This part shuts the blind end of a pneumatic cylinder and stops its piston. Depths run rearward from the joint plane with the tube.

The tube's 44.3 mm shoulder bears at 0. Its 41.32 mm pilot reaches 1 mm, and a 39.8 mm neck with a 1 mm O-ring reaches 2.3 mm. The piston's flat back, 32 mm across, must stop at 2.5 mm; a 16 mm hub stands 5 mm behind it.

Four No. 10-32 x 38.1 mm tie screws sit on a 55.6 mm circle, 23.4° either side of ±x. They need 10 mm of thread in a part that starts 20 mm ahead of the plane. Four No. 10 mounting screws share the circle at 45°. All heads, 7.9 x 4.8 mm, lie below the rear face.

A 1/8-27 NPT fitting enters from +x. Switch slots at ±y have their floor 22.4 mm from the axis, 5.9 x 1.6 mm, mouth 4 mm. Air reaches 1.38 MPa, the stop blow 9 kN. Yearly need: 5,000.

An extruded 6063-T6 profile gives the undercut switch slots, and a 12.7 mm slice has room for the pipe thread with 0.83 mm left to each broken edge.

A turned pocket, 41.4 mm across and 2.5 mm deep, centres the tube, squeezes its O-ring and stops the piston. A bore of 18 mm, 5.5 mm deep, clears the hub by 0.5 mm and leaves 4.7 mm of metal behind it.

The piston would cover the air drilling at rest. A dish of 24 mm and a notch across the stop ring, both 0.5 mm deep, spread air beneath it. The piston then lands on the ring from 24 to 32 mm: 9 kN over 340 mm² is 26 MPa.

All eight holes have the same 8.7 x 5.1 mm counterbore. It sinks the heads by 0.3 mm and gives the tie screws 38.1 − 7.6 − 20 = 10.5 mm of thread.

CAD program (CadQuery, mm):

```python
"""Rear cover."""

from math import atan, cos, degrees, radians, sin, tan
import cadquery as cq

INCH = 25.4
EDGE = 0.2  # broken edges
DRILL_POINT = 140
COVER_T = 12.7
COVER_D = 66.7  # over the four curved corners
COVER_W = 62  # over the plain flats
COVER_H = 50.4  # over lobes and rails
TUBE_D = 44.3  # the recess floors are flush with the tube
RECESS_W = 28.2
RECESS_SLOPE = 30
CORNER_R = 0.6
RAIL_W = 8.4
RAIL_FLOOR = 22.4  # from the axis
CHANNEL_W = 5.9
MOUTH_W = 4
LIP_T = 1.2
RAIL_R = 0.4
CHANNEL_R = 0.3
BOLT_CIRCLE = 55.6
MOUNT_ANGLE = 45
MOUNT_D = 5.5
CBORE_D = 8.7
CBORE_DEPTH = 5.1
CBORE_EDGE = 0.25
TIE_ANGLE = 23.4
TIE_CLEAR_D = 5.2
PORT_D = 10.24  # major diameter at the face
PORT_PITCH = INCH / 27
PORT_TAPER = 1 / 16  # on the diameter
PORT_THREAD_H = 0.8 * PORT_PITCH
PORT_MINOR_D = PORT_D - 2 * PORT_THREAD_H  # at the face
PORT_FLANKS = 60
PORT_ROOT_W = 0.04
PORT_THREAD = 8  # full thread: 4.1 hand tight, three turns by wrench and one of tolerance
PORT_DEPTH = 9.4  # with the thread's run-out
PORT_Z = COVER_T / 2
FEED_D = 2.5  # drillings from port to chamber
FEED_X = 13
FEED_PAST = 1.5  # each drilling runs past the other's axis
RELIEF_DEPTH = 0.5  # lets the air under a resting piston
RELIEF_D = 24  # dish under the piston's back; the stop ring lies outside it
NOTCH_W = 3.175  # leads the air across the ring on which the piston stops
NOTCH_FROM = RELIEF_D / 2  # middle of its inner end
NOTCH_TO = 17  # middle of its outer end, well inside the gasket
SEAT_D = 41.4  # leaves the tube a shoulder that bears the mounting screws
SEAT_DEPTH = 2.5
SEAT_LEAD = 0.5  # length of the gasket's lead-in
SEAT_MOUTH = 0.2  # its depth: the mouth is as wide as the fitted gasket
HUB_H = 5
HUB_ROOM_D = 18  # in the rear cover
HUB_ROOM_DEPTH = HUB_H + 0.5
SEAT_FLOOR = COVER_T - SEAT_DEPTH  # from the rear face


def on_bolt_circle(angle):
    """Four places on the bolt circle, that angle to each side of the x axis."""
    turns = (angle, 180 - angle, 180 + angle, -angle)
    return [(BOLT_CIRCLE / 2 * cos(radians(a)), BOLT_CIRCLE / 2 * sin(radians(a))) for a in turns]


MOUNT_HOLES = on_bolt_circle(MOUNT_ANGLE)
TIE_HOLES = on_bolt_circle(TIE_ANGLE)
PORT_FACE = cq.Plane(origin=(COVER_W / 2, 0, PORT_Z), xDir=(0, 1, 0), normal=(1, 0, 0))


def point_length(d, angle=DRILL_POINT):
    """Length of a drill's cone."""
    return d / 2 / tan(radians(angle / 2))


def turned(points):
    """A half section from (radius, height) corners, revolved about z."""
    return cq.Workplane("XZ").polyline(points).close().revolve(360, (0, 0, 0), (0, 1, 0))


def blind_hole(d, depth, angle=DRILL_POINT):
    """What a drill takes out below z = 0, with its cone."""
    return turned([(0, 0), (d / 2, 0), (d / 2, -depth), (0, -depth - point_length(d, angle))])


def port_bore():
    """The chamfered taper hole below z = 0, on which the pipe thread's crests lie."""
    minor, mouth = PORT_MINOR_D / 2, PORT_D / 2 + EDGE
    bore = turned([(0, 0), (minor, 0), (minor - PORT_TAPER * PORT_DEPTH / 2, -PORT_DEPTH), (0, -PORT_DEPTH)])
    return bore.union(turned([(0, 0), (mouth, 0), (0, -mouth)]))


def port_groove():
    """The pipe thread's groove below z = 0. It is drawn in full, as its flanks and crests are the sealing faces."""
    cone, root, z = atan(PORT_TAPER / 2), (PORT_D - PORT_TAPER * PORT_THREAD) / 2, -PORT_THREAD
    depth = PORT_THREAD_H + PORT_ROOT_W / 2  # a little past the crests
    tip, wide = PORT_ROOT_W / 2, PORT_ROOT_W / 2 + depth * tan(radians(PORT_FLANKS / 2))
    path = cq.Wire.makeHelix(
        PORT_PITCH / cos(cone), PORT_THREAD, root, center=cq.Vector(0, 0, z), angle=degrees(cone)
    )
    vee = [(root, z - tip), (root, z + tip), (root - depth, z + wide), (root - depth, z - wide)]
    return cq.Workplane("XZ").polyline(vee).close().sweep(path, isFrenet=True)


def with_rails(core):
    """The core with a lipped switch rail on each long side."""
    lip_span = MOUTH_W + LIP_T
    top = COVER_H / 2
    rail = (
        cq.Workplane("XY")
        .moveTo(-RAIL_W / 2, 0)
        .lineTo(RAIL_W / 2, 0)
        .lineTo(RAIL_W / 2, top)
        .lineTo(lip_span / 2, top)
        .threePointArc((MOUTH_W / 2, top - LIP_T / 2), (lip_span / 2, top - LIP_T))
        .lineTo(CHANNEL_W / 2, top - LIP_T)
        .lineTo(CHANNEL_W / 2, RAIL_FLOOR)
        .lineTo(-CHANNEL_W / 2, RAIL_FLOOR)
        .lineTo(-CHANNEL_W / 2, top - LIP_T)
        .lineTo(-lip_span / 2, top - LIP_T)
        .threePointArc((-MOUTH_W / 2, top - LIP_T / 2), (-lip_span / 2, top))
        .lineTo(-RAIL_W / 2, top)
        .close()
        .extrude(COVER_T)
    )
    body = core.union(rail).union(rail.mirror("XZ"))
    for width, radius in ((RAIL_W, RAIL_R), (CHANNEL_W, CHANNEL_R)):
        body = (
            body.edges("|Z")
            .filter(lambda e: round(2 * abs(e.Center().x), 3) == width)
            .fillet(radius)
        )
    return body


def cover_body():
    """The cover's extrusion: a round with two flats, four lobes and two recesses that hold the rails."""
    depth = (COVER_H - TUBE_D) / 2
    mouth = RECESS_W + 2 * depth * tan(radians(RECESS_SLOPE))
    recess = (
        cq.Workplane("XY")
        .polyline([
            (-mouth / 2, -COVER_H / 2),
            (mouth / 2, -COVER_H / 2),
            (RECESS_W / 2, -TUBE_D / 2),
            (-RECESS_W / 2, -TUBE_D / 2),
        ])
        .close()
        .extrude(COVER_T)
    )
    core = (
        cq.Workplane("XY")
        .rect(COVER_W, COVER_H)
        .extrude(COVER_T)
        .intersect(cq.Workplane("XY").circle(COVER_D / 2).extrude(COVER_T))
        .cut(recess)
        .cut(recess.mirror("XZ"))
        .edges("|Z")
        .fillet(CORNER_R)
    )
    return with_rails(core)


def cover_blank():
    """The cover with its profile, tube seat, mounting holes and port. The rear face is z = 0, the joint plane z = 12.7."""
    port, thread = port_bore(), port_groove()
    feed_across = blind_hole(FEED_D, COVER_W / 2 - FEED_X + FEED_PAST)
    feed_along = blind_hole(FEED_D, COVER_T - PORT_Z + FEED_PAST)
    cover = cover_body().faces("|Z").edges().chamfer(EDGE)
    # Tube seat
    cover = cover.cut(turned([
        (0, SEAT_FLOOR),
        (SEAT_D / 2, SEAT_FLOOR),
        (SEAT_D / 2, COVER_T - SEAT_LEAD),
        (SEAT_D / 2 + SEAT_MOUTH, COVER_T),
        (0, COVER_T),
    ]))
    # Mounting holes
    cover = (
        cover.faces("<Z").workplane(origin=(0, 0, 0))
        .pushPoints(MOUNT_HOLES)
        .cskHole(CBORE_D, CBORE_D + 2 * CBORE_EDGE, 90, CBORE_DEPTH)
        .faces(">Z").workplane(origin=(0, 0, 0))
        .pushPoints(MOUNT_HOLES)
        .cskHole(MOUNT_D, MOUNT_D + 2 * EDGE, 90)
    )
    # Port and its way to the chamber
    for tool in (port, thread, feed_across):
        cover = cover.cut(cq.Workplane(obj=tool.val().moved(cq.Location(PORT_FACE))))
    cover = cover.cut(feed_along.translate((FEED_X, 0, COVER_T)))
    return (
        cover.copyWorkplane(cq.Workplane("XY", origin=((NOTCH_FROM + NOTCH_TO) / 2, 0, SEAT_FLOOR)))
        .slot2D(NOTCH_TO - NOTCH_FROM + NOTCH_W, NOTCH_W)
        .cutBlind(-RELIEF_DEPTH)
    )


cover = (
    cover_blank()
    .faces("<Z").workplane(origin=(0, 0, 0))
    .pushPoints(TIE_HOLES)
    .cskHole(CBORE_D, CBORE_D + 2 * CBORE_EDGE, 90, CBORE_DEPTH)
    .faces(">Z").workplane(origin=(0, 0, 0))
    .pushPoints(TIE_HOLES)
    .cskHole(TIE_CLEAR_D, TIE_CLEAR_D + 2 * EDGE, 90)
)
# Air dish and room for the piston's hub
seat = cq.Workplane("XY", origin=(0, 0, SEAT_FLOOR))
cover = cover.copyWorkplane(seat).circle(RELIEF_D / 2).cutBlind(-RELIEF_DEPTH)
cover = cover.copyWorkplane(seat).circle(HUB_ROOM_D / 2).cutBlind(-HUB_ROOM_DEPTH)

result = cover
```
